Design the body of an RJ45 plug, 4,000,000 a year: V-0, see-through, locking for 2,500 matings against a 50 N pull, surviving a 20 N thumb press and not snagging 3 mm cords. Measured back from the front stop and down from the latch-side face, the plug face is 11.68 x 6.6 mm; eight 0.35 mm blades at 1.02 mm pitch have heads 0.5 to 4.4 mm back, seated 5.5 mm down, shanks 2 to 3.8 mm back and edges 6.02 mm down, met by sloping jack wires in 0.56 mm grooves; 6.1 mm wide lock shoulders sit 5.89 mm back, behind ledges 1.42 to 1.9 mm up. A 9.1 mm wide wire carrier, 1.2 to 4.35 mm down with 0.6 mm lower bevels, enters from the rear, then a 9.4 mm cable clamp, 5.5 mm down at 15 mm back and 7 mm at 21 mm, where its two catches pull. Behind the body, 23.75 to 28.5 mm back, the clamp's frame lies flush with the latch-side face, with a 3.8 mm wide notch as far as 27 mm.

The body must lock, guide eight jack wires and hold the clamp shut, so I mould it in one piece in clear V-0 polycarbonate. The cavity narrows toward the front with half a degree of draft, which frees its core and wedges the clamp. Its floor follows the clamp's underside, and two windows give the catches their edges.

The latch is an arched strap from a round loop in the nose. Its tail ends 2 mm behind the body, over the clamp's frame and 0.8 mm above the latch-side face, so a 3 mm cord meets the rounded end above its centre. Hollows in the 1.05 mm strap spread the bending, and a keel lands after 2.9 mm to take a hard press. A notch clears the tail as it sinks, and its foot enters the clamp's notch behind the body.

Blade slots are 0.34 mm wide for a press fit. Ahead of each blade the groove steps up to 5 mm from the latch-side face, so a sloping jack wire touches metal and not plastic.

The model, in FreeCAD:

```python
"""Housing: x runs back from the front stop, z toward the latch from 4 mm below the latch-side face; the latch's own heights start at that face."""

import FreeCAD as App
import Part
from FreeCAD import Vector
from math import atan2, cos, hypot, pi, radians, sin, sqrt, tan

DRAFT, PLAY, END_PLAY = 0.5, 0.05, 0.15
SLOPE = tan(radians(DRAFT))
WIDTH, FRONT_H, REAR_H = 11.68, 6.6, 8
PITCH = 1.02
GROOVE_W = 0.56
SILL_H = 5  # the plastic ahead of each blade, from the latch's side: 5.08 at most by TIA-1096-A
LATCH_W, LEVER_W, SHOULDER_X, SHOULDER_H, NOSE_L, NOSE_H = 6.1, 3.25, 5.89, 2.7, 2.3, 1.35
TOP = REAR_H / 2
PIN_Y = {pin: (4.5 - pin) * PITCH for pin in range(1, 9)}
HOUSING_L, STEP_X, EDGE_R, NOSE_DROP = 23.5, 14.5, 0.5, (1.6, 2.2)
COMB_L, COMB_W = 4.7, 7 * PITCH + GROOVE_W
COMB_Z = (-2.25, -1.65)  # the ribs' tips and the grooves' floor: ribs as high as the two rails would not fill
MOUTH_W, ROOF, FRONT_WALL, LEAD_IN = 9.5, 3, 1.1, 0.25  # the cavity
BAR_FLOOR, JAW_FLOOR, REAR_FLOOR, RAMP_X, THROAT_X = -0.35, -1.55, -ROOF, (6.3, 8.2), (15, 20.5)  # its three levels and their ramps
PANEL_X, PANEL_D = 5.7, 0.9  # cores out the floor under the ramp
POCKET_X, POCKET_D, WINDOW_Y = (15.7, 21), 1.1, (2.4, MOUTH_W / 2)  # in the underside, with a window at each end for the clamp's catches
LATCH_T, RISE, BEND_R, HUMP_X, HUMP_R = 1.05, radians(19), 14, 16.4, 4
HOLLOW_L, HOLLOWS = 2.4, {1.1: 0.72, 4.2: 0.7, 9: 0.6, 12: 0.75, 21.4: 0.9, 24: 0.65}
FOOT_X, FOOT_GAP = 25, 0.8
NOTCH_X, NOTCH_W = 21.5, 3.8
KEEL_X, KEEL_L, KEEL_ROOT, KEEL_GAP, KEEL_R = 16.2, 4.4, 2, 2.9, 1  # under the hump, it lands on the housing and takes a hard press
LEAF_Z = NOSE_H - LATCH_T / 2
BEND_X = SHOULDER_X - (SHOULDER_H - LATCH_T / 2 / cos(RISE) - LEAF_Z) / tan(RISE)
STRAP = [(-0.6, LEAF_Z), (BEND_X, LEAF_Z), (HUMP_X, LEAF_Z + (HUMP_X - BEND_X) * tan(RISE)), (FOOT_X, FOOT_GAP + LATCH_T / 2)]
FALL = atan2(STRAP[3][1] - STRAP[2][1], STRAP[3][0] - STRAP[2][0])
ROOT = [(0, -0.5, 0.4), (-1.15, -0.5, 0.44), (-1.25, NOSE_H - LATCH_T, 0.36)]  # the round loop in the nose
BLADE_T = 0.35
BLADE_GRIP = 0.01
HEAD_X = (0.5, 4.4)
HEAD_Z = -1.5
SHANK_X = (2, 3.8)
INSERT_W = 9.1
KEY = 0.6
GUIDE_END = 4.6
OVERRUN = 0.25  # the clamp goes so far past its place while its catches snap in
COLLAR_X = (HOUSING_L + OVERRUN, 28.5)


def outline(*corners):
    """A polygon as a face in the XZ plane; a third number at a corner rounds it."""
    points = [Vector(corner[0], 0, corner[1]) for corner in corners]
    turns = []
    for i, corner in enumerate(corners):
        point = points[i]
        if len(corner) == 2:
            turns.append([point])
            continue
        radius = corner[2]
        back = (points[i - 1] - point).normalize()
        ahead = (points[(i + 1) % len(points)] - point).normalize()
        half = back.getAngle(ahead) / 2
        turns.append([
            point + back * (radius / tan(half)),
            point + (back + ahead).normalize() * (radius / sin(half) - radius),
            point + ahead * (radius / tan(half)),
        ])
    edges = []
    for i, turn in enumerate(turns):
        edges.append(Part.LineSegment(turns[i - 1][-1], turn[0]).toShape())
        if len(turn) == 3:
            edges.append(Part.Arc(*turn).toShape())
    return Part.Face(Part.Wire(edges))


def slab(face, width, z=0):
    """A face in the XZ plane, raised to z and made this wide about the plane."""
    return face.translated(Vector(0, -width / 2, z)).extrude(Vector(0, width, 0))


def span(x, y, z):
    """A box between two x, two y and two z; one number stands for a size about the axis."""
    x, y, z = (v if isinstance(v, tuple) else (-v / 2, v / 2) for v in (x, y, z))
    return Part.makeBox(x[1] - x[0], y[1] - y[0], z[1] - z[0], Vector(x[0], y[0], z[0]))


def tapered(width, depth, length, taper=DRAFT):
    """A block about the y axis, width along x and depth along z, that narrows from y = 0 on."""
    x, z, inset = width / 2, depth / 2, length * tan(radians(taper))
    return Part.makeWedge(-x, 0, -z, inset - z, inset - x, x, length, z, z - inset, x - inset)


def cavity():
    """The room in the housing: it narrows from the mouth, and its floor rises by two ramps."""
    mouth = Vector(HOUSING_L, 0, 0)
    room = tapered(MOUTH_W, 2 * ROOF, HOUSING_L - FRONT_WALL).rotated(Vector(), Vector(0, 0, 1), 90).translated(mouth)
    floor = outline((0, -TOP), (THROAT_X[1], -TOP), (THROAT_X[1], REAR_FLOOR), (THROAT_X[0], JAW_FLOOR - (THROAT_X[0] - RAMP_X[1]) * SLOPE),
                    (RAMP_X[1], JAW_FLOOR), (RAMP_X[0], BAR_FLOOR - RAMP_X[0] * SLOPE), (0, BAR_FLOOR))
    room = room.cut(slab(floor, 2 * WIDTH))
    # keys for the wire carrier's bevels
    key_w = sqrt(2) * (KEY - PLAY)
    key = tapered(key_w, key_w, GUIDE_END - END_PLAY)
    key = key.rotated(Vector(), Vector(0, 1, 0), 45).rotated(Vector(), Vector(0, 0, 1), -90)
    for y in (INSERT_W / 2, -INSERT_W / 2):
        room = room.cut(key.translated(Vector(0, y, BAR_FLOOR)))
    lead_in = tapered(MOUTH_W + 2 * LEAD_IN, 2 * (ROOF + LEAD_IN), 3 * LEAD_IN, 30)
    return room.fuse(lead_in.rotated(Vector(), Vector(0, 0, 1), 90).translated(mouth))


def arc(start, end, turn):
    """The arc in the XZ plane from start to end that turns by this angle, upward if positive."""
    chord = end - start
    middle = (start + end) * 0.5 + Vector(chord.z, 0, -chord.x) * (tan(turn / 4) / 2)
    return Part.Arc(start, middle, end).toShape()


def strap(side=0):
    """The lines and arcs in the middle line of the latch, or in the line this far above it."""
    bend, hump = BEND_R * tan(RISE / 2), HUMP_R * tan((RISE - FALL) / 2)
    ends = [(STRAP[0], 0, 0), (STRAP[1], 0, -bend), (STRAP[1], RISE, bend),
            (STRAP[2], RISE, -hump), (STRAP[2], FALL, hump), (STRAP[3], FALL, 0)]
    p = [Vector(x + way * cos(slope) - side * sin(slope), 0, z + way * sin(slope) + side * cos(slope)) for (x, z), slope, way in ends]
    return [
        Part.LineSegment(p[0], p[1]).toShape(),
        arc(p[1], p[2], RISE),
        Part.LineSegment(p[2], p[3]).toShape(),
        arc(p[3], p[4], FALL - RISE),
        Part.LineSegment(p[4], p[5]).toShape(),
    ]


def under_arch(x, depth=LATCH_T / 2):
    """The point at x that lies this deep under the middle of the lever or of the tail."""
    (x0, z0), (x1, z1) = STRAP[1:3] if x < HUMP_X else STRAP[2:]
    return x, z0 + ((x - x0) * (z1 - z0) - depth * hypot(x1 - x0, z1 - z0)) / (x1 - x0)


middle = strap()
upper, lower = strap(LATCH_T / 2), strap(-LATCH_T / 2)
foot = arc(upper[-1].Vertexes[-1].Point, lower[-1].Vertexes[-1].Point, -pi)  # the round foot
front_end = Part.LineSegment(lower[0].Vertexes[0].Point, upper[0].Vertexes[0].Point).toShape()
latch = slab(Part.Face(Part.Wire([*upper, foot, *lower[::-1], front_end])), LATCH_W, TOP)
for along, left in HOLLOWS.items():
    depth = LATCH_T - left
    radius = HOLLOW_L ** 2 / (8 * depth) + depth / 2
    drop = radius + LATCH_T / 2 - depth
    for piece in middle:
        if along <= piece.Length:
            break
        along -= piece.Length
    at = piece.getParameterByLength(along)
    point, tangent = piece.valueAt(at), piece.tangentAt(at)
    centre = Vector(point.x + tangent.z * drop, -LATCH_W, TOP + point.z - tangent.x * drop)
    latch = latch.cut(Part.makeCylinder(radius, 2 * LATCH_W, centre, Vector(0, 1, 0)))
front, rear = ([under_arch(KEEL_X + way * KEEL_L / 2, 0), under_arch(KEEL_X + way * KEEL_L / 2), (*under_arch(KEEL_X + way * KEEL_ROOT / 2), KEEL_R),
                (KEEL_X + way * LATCH_T / 2, KEEL_GAP, LATCH_T / 3)] for way in (-1, 1))
keel = outline(*front, *rear[::-1], under_arch(KEEL_X))  # the keel
nose = outline((-NOSE_L, NOSE_H, EDGE_R), (-NOSE_L, -NOSE_DROP[0], EDGE_R), (0, -NOSE_DROP[1]), (EDGE_R, -NOSE_DROP[1]), (EDGE_R, 0), (0, 0),
               *ROOT, (STRAP[0][0], NOSE_H - LATCH_T), (STRAP[0][0], NOSE_H))
for profile in (keel, nose):
    latch = latch.fuse(slab(profile, LATCH_W, TOP))
latch = latch.removeSplitter()
for way in (1, -1):
    side = span((SHOULDER_X, COLLAR_X[1]), LATCH_W, (0, 2 * REAR_H))
    latch = latch.cut(side.translated(Vector(0, way * (LEVER_W + LATCH_W) / 2, 0)))  # leaves the two shoulders

housing = tapered(HOUSING_L, WIDTH, REAR_H).rotated(Vector(), Vector(1, 0, 0), -90).translated(Vector(HOUSING_L / 2, 0, TOP))
housing = housing.cut(span((0, STEP_X), WIDTH, (-TOP, TOP - FRONT_H)))
edges = [e for e in housing.Edges if e.CenterOfMass.x < HOUSING_L - 1 and abs(e.CenterOfMass.x - STEP_X) > 0.1]
housing = housing.makeFillet(EDGE_R, edges)
housing = housing.cut(span((NOTCH_X, HOUSING_L), NOTCH_W, (0, TOP)))  # for the latch's tail
housing = housing.fuse(latch).removeSplitter()
housing = housing.cut(cavity())

panel = outline((PANEL_X, 0), (RAMP_X[1], 0), (RAMP_X[0], PANEL_D), (PANEL_X, PANEL_D))
housing = housing.cut(slab(panel, COMB_W, TOP - FRONT_H))
pocket = outline((POCKET_X[0], 0), (THROAT_X[1], 0), (POCKET_X[0], POCKET_D))
housing = housing.cut(slab(pocket, 2 * WINDOW_Y[1], -TOP))
window = outline((POCKET_X[0], -TOP), (POCKET_X[1], -TOP), (POCKET_X[1], REAR_FLOOR + 2 * PLAY), (POCKET_X[0], JAW_FLOOR))
for offset in (WINDOW_Y[0], -WINDOW_Y[1]):
    housing = housing.cut(window.translated(Vector(0, offset, 0)).extrude(Vector(0, WINDOW_Y[1] - WINDOW_Y[0], 0)))

housing = housing.cut(span((0, COMB_L), COMB_W, (-TOP, COMB_Z[0])))  # the comb, which a toothed punch enters
groove = span((0, COMB_L), GROOVE_W, (-TOP, COMB_Z[1])).multiFuse([  # guides the jack's spring wire
    span((0, HEAD_X[0]), GROOVE_W, (-TOP, TOP - SILL_H)),  # lets it slope up to the blade clear of the plastic
    span((0, COMB_L), BLADE_T - BLADE_GRIP, (COMB_Z[1], HEAD_Z)),  # the blade's seat and slot
    span(SHANK_X, BLADE_T - BLADE_GRIP, (HEAD_Z, 0)),
]).removeSplitter()
for y in PIN_Y.values():
    housing = housing.cut(groove.translated(Vector(0, y, 0)))

result = housing.removeSplitter()
Part.show(result)
```
